- Carries air valves, a junction box and a hose clamp above a robot's elbow.
- Datum: the elbow axis and the arm's middle plane; x forward, y left.
- Supports: four M6 with sleeves, at x = −34 and 76, y = −66 and 46. Their tops are 246 mm above the axis; castings below reach 228 mm, and out to y = 73, or to y = 78 at heights below 218 mm.
- A cable rises at (21, 34) and an air hose at (93, 14), each in a 20 mm hole.
- Box 90 × 120 mm: cable entry 20 mm left of its centre, two M4 at 92 mm across the arm.
- Valves 100 × 124 mm, 0.8 kg: air entry 41 mm behind and 36 mm left of centre, two M4 at 110 mm across the arm.
- Hose clamp at (256, 8), turned 30°, two M6 26 mm apart; allow 50 N of pull.
- A thin switch cable must run along the left side.
- 1,000 a year, indoors.

All the equipment stands at one level, so the bracket is a flat plate with one bend. The cable and hose holes place the box at (21, 14) and the valves at (134, −22), side by side.

I use 4 mm S235. It gives M4 screws more than five turns and the clamp's M6 screws four, so no nuts are needed underneath, where the gap to the castings is 18 mm.

The plate is 240 mm long, and a tapered tongue cut in the same blank reaches forward to the hose clamp. The clamp is 180 mm ahead of the front screws. There, 50 N and the valves' weight bend the plate with about 9.5 N m, or 23 MPa across the section less its two screw holes.

The left edge is bent down into a lip 28 mm deep. It stiffens that side and gives the switch cable a face to be taped to. The blank is laser cut, its edges brushed, then bent, tapped and powder coated.

CAD program (CadQuery, mm):

```python
"""Valve bracket."""

import math
import cadquery as cq

CLEARANCE = {6: 6.6}


def polar(radius, angle, about=(0, 0)):
    return about[0] + radius * math.cos(math.radians(angle)), about[1] + radius * math.sin(math.radians(angle))


def pair(offset, about=(0, 0)):
    return [(about[0] + side * offset[0], about[1] + side * offset[1]) for side in (-1, 1)]


BEND_RADIUS = 4
BRACKET_Z, BRACKET_T, BRACKET_X, BRACKET_Y, BRACKET_LIP = 246, 4, (-52, 188), (-88, 78), 218
PACK_CLAMP_AT, PACK_CLAMP_TURN = (256, 8), 30
BRACKET_TONGUE = [(184, -26, 0), (*PACK_CLAMP_AT, 26), (184, 42, 0)]
BRACKET_SPOTS = [(x, y) for x in (-34, 76) for y in (-66, 46)]
TOOL_BOX_AT = (21, 14)
TOOL_BOX_SCREWS = (0, 46)
TOOL_CABLE_AT = (21, 34)
TOOL_AIR_AT = (93, 14)
VALVE_AT = (134, -22)
VALVE_SCREWS = (0, 55)

BRACKET_TOP = BRACKET_Z + BRACKET_T
BRACKET_MIDDLE, BRACKET_LENGTH = sum(BRACKET_X) / 2, BRACKET_X[1] - BRACKET_X[0]

# sheet with its lip bent down
bracket = (
    cq.Workplane("YZ", origin=(BRACKET_X[0], 0, 0))
    .polyline([
        (BRACKET_Y[0], BRACKET_Z),
        (BRACKET_Y[1], BRACKET_Z),
        (BRACKET_Y[1], BRACKET_LIP),
        (BRACKET_Y[1] + BRACKET_T, BRACKET_LIP),
        (BRACKET_Y[1] + BRACKET_T, BRACKET_TOP),
        (BRACKET_Y[0], BRACKET_TOP),
    ])
    .close()
    .extrude(BRACKET_LENGTH)
)
bracket = bracket.edges(
    cq.selectors.NearestToPointSelector((BRACKET_MIDDLE, BRACKET_Y[1], BRACKET_Z))
).fillet(BEND_RADIUS)
bracket = bracket.edges(
    cq.selectors.NearestToPointSelector((BRACKET_MIDDLE, BRACKET_Y[1] + BRACKET_T, BRACKET_TOP))
).fillet(BEND_RADIUS + BRACKET_T)

# tongue under the pack clamp, its sides tangent to the round end
low, (end_x, end_y, end_r), high = BRACKET_TONGUE
run, rise = end_x - low[0], end_y - low[1]
tangent = math.degrees(math.acos(-end_r / math.hypot(run, rise)) - math.atan2(rise, run))
tongue = (
    cq.Workplane("XY", origin=(0, 0, BRACKET_Z))
    .moveTo(*low[:2])
    .lineTo(*polar(end_r, -tangent, PACK_CLAMP_AT))
    .threePointArc((end_x + end_r, end_y), polar(end_r, tangent, PACK_CLAMP_AT))
    .lineTo(*high[:2])
    .close()
    .extrude(BRACKET_T)
)
bracket = bracket.union(tongue)

# screw clearance, cable and air holes, then the M4 and M6 threads
bracket = (
    bracket.faces(">Z").workplane(origin=(0, 0, BRACKET_TOP))
    .pushPoints(BRACKET_SPOTS).hole(CLEARANCE[6])
    .pushPoints([TOOL_CABLE_AT, TOOL_AIR_AT]).hole(20)
    .pushPoints(pair(TOOL_BOX_SCREWS, TOOL_BOX_AT) + pair(VALVE_SCREWS, VALVE_AT)).hole(4)
    .pushPoints([polar(side * 13, PACK_CLAMP_TURN - 90, PACK_CLAMP_AT) for side in (-1, 1)]).hole(6)
)

result = bracket
```
